- Supports the hem of a fabric curtain between the two feet of a clamp.
- Datum: midway between the feet, on their top faces. The feet are slotted profile, 40 mm wide, centred at ±220 mm; each slot takes an M6 nut.
- The hem is 600 mm long and 1 mm thick. A flat strip, 3 mm thick and 25 mm wide, lies on top of it, with 6.6 mm holes at 0 and ±220 mm.
- The middle of the hem has nothing beneath it but this part, and must be held there too.
- Load: the cloth's weight, about 10 N, and its drag as the clamp moves. The suction is taken elsewhere.
- The cloth is changed as a wear part, from above.
- Quantity: 60 a year.

Between the feet the hem has no support for 400 mm, so the lower bar has to be both beam and nut. It is 6063-T6 flat bar, 600 x 25 x 6 mm. With 10 N midway between its outer screws it sags by 10 x 440³ / (48 x 70,000 x 450) = 0.6 mm.

Plain 6.6 mm holes at ±220 mm let long screws pass through strip, cloth and carrier into the feet's nuts. In the middle the carrier itself is tapped M6. Its 6 mm give the thread six turns, and a 10 mm screw through 3 mm of strip and 1 mm of cloth ends flush with its underside. No loose nut has to be held from below when the cloth is changed.

The bar is sawn, drilled, tapped and anodised.

CAD program (build123d, mm):

```python
"""End hem carrier."""

from collections import namedtuple
from build123d import *

PITCH = {4: 0.7, 5: 0.8, 6: 1, 8: 1.25, 10: 1.5, 12: 1.75, 16: 2}
CLEAR = {4: 4.5, 5: 5.5, 6: 6.6, 8: 9, 10: 11, 12: 13.5, 16: 17.5}
Clamp = namedtuple("Clamp", "reach z wall bar hem hem_screws tail loop loop_radii")
END = Clamp(reach=920, z=850, wall=650, bar=600, hem=600, hem_screws=(0,), tail=60, loop=65, loop_radii=(50, 20))
PROFILE = 40
FRAME_W = 480
UPRIGHT_X = (FRAME_W - PROFILE) / 2
HEM_W = 25
CARRIER_T = 6
Z = Vector(0, 0, 1)
UP = (Align.CENTER, Align.CENTER, Align.MIN)
DOWN = (Align.CENTER, Align.CENTER, Align.MAX)
Drilling = namedtuple("Drilling", "at out d depth kind", defaults=["plain"])


def at(origin, z=Z, x=None):
    return Location(Plane(origin, x_dir=x, z_dir=z))


def sink(d, depth):
    Cylinder(d / 2, depth, align=DOWN, mode=Mode.SUBTRACT)


def drill(holes):
    """Cuts the holes; under a blind thread the tap drill goes three pitches further."""
    for out, d, depth, kind in dict.fromkeys((tuple(h.out), *h[2:]) for h in holes):
        with Locations(*[at(h.at, out) for h in holes if (tuple(h.out), *h[2:]) == (out, d, depth, kind)]):
            sink(d, depth)
            if kind == "blind":
                sink(d - PITCH[d], depth + 3 * PITCH[d])


def hem_holes(clamp, t, tapped):
    return ([Drilling((s * UPRIGHT_X, 0, t), Z, CLEAR[6], t) for s in (-1, 1)]
            + [Drilling((x, 0, t), Z, 6, t, "tapped") if tapped else Drilling((x, 0, t), Z, CLEAR[6], t) for x in clamp.hem_screws])


length = END.hem
width = HEM_W
t = CARRIER_T
holes = hem_holes(END, CARRIER_T, True)

with BuildPart() as bar:
    Box(length, width, t, align=UP)
    drill(holes)

result = bar.part
```
